- Closes the back of a clock's centre and holds two AA cells (14.5 x 50.5 mm at most) in series for a small motor.
- Datum: clock axis, z forward from the wall; x, y as seen from the front.
- Dial: disc back at z 33 inside a skirt of radius 168; four screw bosses ending at z 23, radius 140, on the diagonals; pegs at x ±80, 3.6 mm thick there.
- Pass through: movement, 56.4 mm square, on the axis; motor, 44 x 36 mm, at x -10.1, y -59.1.
- Contacts: 0.5 mm plates, 11 x 13 mm, buttons 0.8 mm high, 3.5 mm tags going forward. Springs on the minus ones work at 6.9 mm.
- Lid: 2 mm thick, a 12 mm tongue at one end, an M3 screw in a 4 x 4 mm insert at the other.
- Two 1.3 mm leads need holding.
- A thumb presses cells in with 50 N. A reversed cell must not connect.
- 20,000 a year, from tools without side cores.

It is one black ABS moulding: a 2 mm disc of radius 167 with the battery box above the movement. Contact, spring, a usual 50.3 mm cell, button and contact add up to 0.5 + 6.9 + 50.3 + 0.8 + 0.5 = 59 mm between the end walls.

A thumb's 50 N would bend a thin plate, so two feet under the box stand on the dial's disc. A well 22 mm wide cuts the side walls to below the cells' axes, so finger and thumb can lift the pair out.

Each contact slides into a 0.6 mm T-slot open to the mouth. The slot's ledges leave a 6 mm gap: a plus pip passes, a flat minus end stops short of the button. Signs in the floor show the way round.

With no side cores, the ledge that keeps the lid's tongue is formed through a window in the plate. A comb with 1 mm gaps grips the leads.

The part in FreeCAD (millimetres):

```python
"""Rear plate."""

from math import cos, radians, sin, tan
import FreeCAD as App
import Part
from FreeCAD import Vector

WALL = 2.5
THIN = 2
RIB = 1.5
DRAFT = 1
LEAST_DRAFT = 0.6
CLEAR_D = 3.2
DISC_Z = 36
DISC_T = 3
SKIRT_Z = 21
PEG_X, PEG_D = 80, 4  # two pegs on the dial locate the plate; 4 mm thick at their roots
PEGS = [(-PEG_X, 0), (PEG_X, 0)]
MODULE = 1.5
PLAY = 0.2
LARGE, MIDDLE, SMALL = 50, 36, 22
MESHES = {  # teeth, the gear that it meshes with, direction from that one
    "lower": (MIDDLE, "sun", -59), "drive": (SMALL, "lower", 185)}

TEETH, AT = {"sun": LARGE}, {"sun": Vector()}
for gear, (teeth, mate, way) in MESHES.items():
    TEETH[gear] = teeth
    AT[gear] = AT[mate] + Vector(cos(radians(way)), sin(radians(way)), 0) * (MODULE * (teeth + TEETH[mate]) / 2)
CASE_W = 56.4
MOTOR_L = 44
MOTOR_W = 36
PLATE_R = 167
BOX, BOX_L, BOX_W, BOX_FLOOR, BOX_MOUTH, FOOT_X = Vector(0, 70, 0), 59, 29.4, 27.5, 12.5, 12
CELL_YS = (-7.3, 7.3)
LID_SCREW = Vector(BOX_L / 2 + 5, 0, 0)
LID_PLAY = 0.4
TONGUE_W = 12
TONGUE_L = 3
INSERT_D = 4
KEEPER = BOX - Vector(BOX_L / 2 + WALL + TONGUE_L / 2, 0, 0)
KEEPER_POCKET = (KEEPER, TONGUE_L + 2, TONGUE_W + 1.4, BOX_FLOOR + THIN, BOX_MOUTH - THIN - LID_PLAY)
FINGER_WELL = (BOX, 22, BOX_W + 32, BOX_MOUTH, BOX_FLOOR - THIN)  # through walls and plate: finger and thumb reach past the cells' axes
CONTACT_W = 11
TAG_W = 3.5
SLOT, SHOULDER, PIP_GAP = 0.6, 2, 6  # the shoulders pass an R6's 5.5 pip, and hold a reversed cell 0.6 off the button
MARK_X, MARK_BAR, MARK_DEPTH = 17, (6, 1.2), 0.4  # plus and minus signs in the floor
COMB = Vector(48, 45, 0)
COMB_PITCH = 3
COMB_GAP = 1


def cone(r, z0, z1, at=Vector(), draft=DRAFT):
    """A round boss or hole of radius r at z0, drafted toward z1."""
    high = abs(z1 - z0)
    return Part.makeCone(
        r, r - high * tan(radians(draft)), high, Vector(at.x, at.y, z0), Vector(0, 0, z1 - z0))


def block(at, length, width, z0, z1, draft=DRAFT):
    """A rectangular block of this size at z0, drafted toward z1."""
    inset = abs(z1 - z0) * tan(radians(draft))
    ends = []
    for z, trim in ((z0, 0), (z1, inset)):
        x, y = length / 2 - trim, width / 2 - trim
        ends.append(Part.makePolygon([
            Vector(at.x + i * x, at.y + j * y, z)
            for i, j in ((-1, -1), (1, -1), (1, 1), (-1, 1), (-1, -1))]))
    return Part.makeLoft(ends, True, True)


def pocket(x, y, length, width):
    """A room in the battery box, of this size at the floor."""
    return block(BOX + Vector(x, y, 0), length, width, BOX_FLOOR, BOX_MOUTH, -LEAST_DRAFT)


front = SKIRT_Z + THIN
plate = (
    cone(PLATE_R, SKIRT_Z, front)
    .cut(block(Vector(), CASE_W + 2, CASE_W + 2, SKIRT_Z, front))
    .cut(block(AT["drive"], MOTOR_L + 2, MOTOR_W + 2, SKIRT_Z, front))
)
for angle in (45, 135, 225, 315):
    at = Vector(140 * cos(radians(angle)), 140 * sin(radians(angle)), SKIRT_Z)
    plate = plate.cut(Part.makeCylinder(CLEAR_D / 2, THIN, at))
for x, y in PEGS:
    plate = plate.cut(Part.makeCylinder((PEG_D + PLAY) / 2, THIN, Vector(x, y, SKIRT_Z)))
for z in (BOX_MOUTH, BOX_FLOOR + THIN):
    plate = plate.fuse(block(BOX, BOX_L + 2 * WALL, BOX_W + 2 * WALL, SKIRT_Z, z))
for x in (-FOOT_X, FOOT_X):  # feet on the dial take the push that fits a cell
    plate = plate.fuse(block(BOX + Vector(x, 0, 0), THIN, BOX_W, BOX_FLOOR + THIN, DISC_Z - DISC_T))
plate = plate.cut(pocket(0, 0, BOX_L - 2 * SHOULDER, BOX_W)).cut(block(*FINGER_WELL))

for y, plus in zip(CELL_YS, (1, -1)):
    for end in (-1, 1):  # each contact has a T-slot, and an opening for its tag
        plate = (
            plate
            .cut(pocket(end * (BOX_L - SLOT) / 2, y, SLOT, CONTACT_W + PLAY))
            .cut(pocket(end * (BOX_L - SLOT - SHOULDER) / 2, y, SHOULDER, PIP_GAP))
            .cut(block(BOX + Vector(end * BOX_L / 2, y, 0), RIB, TAG_W + 0.4, BOX_FLOOR + THIN, BOX_FLOOR))
        )
    for x, (length, width) in ((-MARK_X, MARK_BAR), (MARK_X, MARK_BAR), (plus * MARK_X, MARK_BAR[::-1])):
        corner = Vector(BOX.x + x - length / 2, BOX.y + y - width / 2, BOX_FLOOR)
        plate = plate.cut(Part.makeBox(length, width, MARK_DEPTH, corner))

for x in (-1, 0, 1):  # a comb that grips the leads
    plate = plate.fuse(block(COMB + Vector(x * COMB_PITCH, 0, 0), COMB_PITCH - COMB_GAP, 5, front, BOX_FLOOR))

plate = (
    plate
    .fuse(block(KEEPER - Vector(0.8, 0, 0), TONGUE_L + 3, TONGUE_W + 5, SKIRT_Z, BOX_MOUTH - 2 * THIN))  # keeper for the lid's tongue
    .cut(block(*KEEPER_POCKET))
    .fuse(cone(INSERT_D + 0.3, SKIRT_Z, BOX_MOUTH, BOX + LID_SCREW))
    .cut(cone(INSERT_D / 2, BOX_MOUTH, SKIRT_Z, BOX + LID_SCREW, LEAST_DRAFT))
)

result = plate.removeSplitter()
Part.show(result)
```
